We need the upright side plate of a skidder's front frame, one on the left and one on the right, 300 a year. Measure x rearward from the front axle and z from the ground.

- Deck, 20 thick, on top at z 1,370; it reaches 175 inward. Belly doors at z 700. Rear bulkhead at x 1,770.
- Sloping chin plate from (-1,535, 1,130) to (-800, 700).
- Axle beam, 220 square, centred at (0, 925). It rocks 15 degrees sideways and must land on a 90 × 30 stop plate welded to your inner face, underside at z 1,167.5. Your outer face lies 500 from the centre line.
- Blade pivot: welded collar of 110 at (-420, 930). Blade cylinder: 50 mm pin at (-560, 1,230).
- Hose and cable grommets for 70 mm holes at (-425, 1,130) and (1,130, 1,310).

Back-blading bends each side with 75 kNm above the axle. It works in mud and slash.

One flat plate of S355, 20 thick, does the job, laser-cut with all its holes. It has no bends or countersinks, so the same piece turns over for the other side.

The axle decides the shape. At 15 degrees the beam's top reaches z 1,172.9 at my outer face. I put the notch's top at 1,177.5, so the beam lands on the stop and not on my edge. The notch is 400 wide, 90 clear before and behind the beam. Its upper corners have a 100 radius, because this is the weakest section and a sharp corner would start a crack.

Only 192.5 of height is left there. Alone, the plate would see about 600 MPa. With the deck above and the stop plate below, the section modulus is about 610 cm³, and 75 kNm gives 123 MPa nominal.

The collar's hole is 110.2, which leaves 0.2 of play for fitting before welding.

The blade cylinder's hole is drawn at its finished 50. Its pin is ground to 49.75, and neither a laser cut through 20 of plate nor the welding surely keeps that 0.25 of play. So cut this hole at 46, and bore it to 50 after welding, in line with the fork's outer plate.

The model, in CadQuery:

```python
"""Front frame side. x and z are the machine's; y = 0 is the plate's middle, which stands 490 from the centre line."""

from math import cos, radians, tan
import cadquery as cq

PLATE = 20
SLIP = 0.2
AXLE_Z = 925
DECK_Z, DECK_T, BELLY_Z = 1390, 20, 700
FRAME_TOP = DECK_Z - DECK_T
BLADE_PIVOT = (-420, 930)
BLADE_RAM_BASE = (-560, 1230)
RAM_PIN = 50
COLLAR_D = 110
FRAME_Y, NOSE_X, BULKHEAD_X = 500, -1535, 1770
FRAME_IN = FRAME_Y - PLATE
BEAM, ROCK = 220, 15  # the axle's square beam, and how far it rocks
STOP_Z = round(AXLE_Z + BEAM / 2 / cos(radians(ROCK)) + FRAME_IN * tan(radians(ROCK)), 1)
NOTCH, NOTCH_Z, NOTCH_R = 200, STOP_Z + 10, 100  # half the opening for the axle, its top and its corners
CHIN = [(NOSE_X, FRAME_TOP), (NOSE_X, 1130), (-800, BELLY_Z)]
FRAME_SIDE = [*CHIN, (-NOTCH, BELLY_Z), (-NOTCH, NOTCH_Z), (NOTCH, NOTCH_Z), (NOTCH, BELLY_Z), (BULKHEAD_X, BELLY_Z), (BULKHEAD_X, FRAME_TOP)]
HOSE_HOLE, CABLE_HOLE = (-425, 1130), (1130, 1310)


def notch_corners(z):
    """Selects the edges across the plate at the notch's two corners of height z."""
    return cq.selectors.BoxSelector((-NOTCH - 1, -PLATE, z - 1), (NOTCH + 1, PLATE, z + 1))


result = (
    cq.Workplane("XZ")
    .polyline(FRAME_SIDE).close()
    .pushPoints([BLADE_PIVOT]).circle((COLLAR_D + SLIP) / 2)
    .pushPoints([BLADE_RAM_BASE]).circle(RAM_PIN / 2)
    .pushPoints([HOSE_HOLE, CABLE_HOLE]).circle(70 / 2)
    .extrude(PLATE / 2, both=True)
    .edges("|Y").edges(notch_corners(NOTCH_Z)).fillet(NOTCH_R)
    .edges("|Y").edges(notch_corners(BELLY_Z)).fillet(40)
)
```
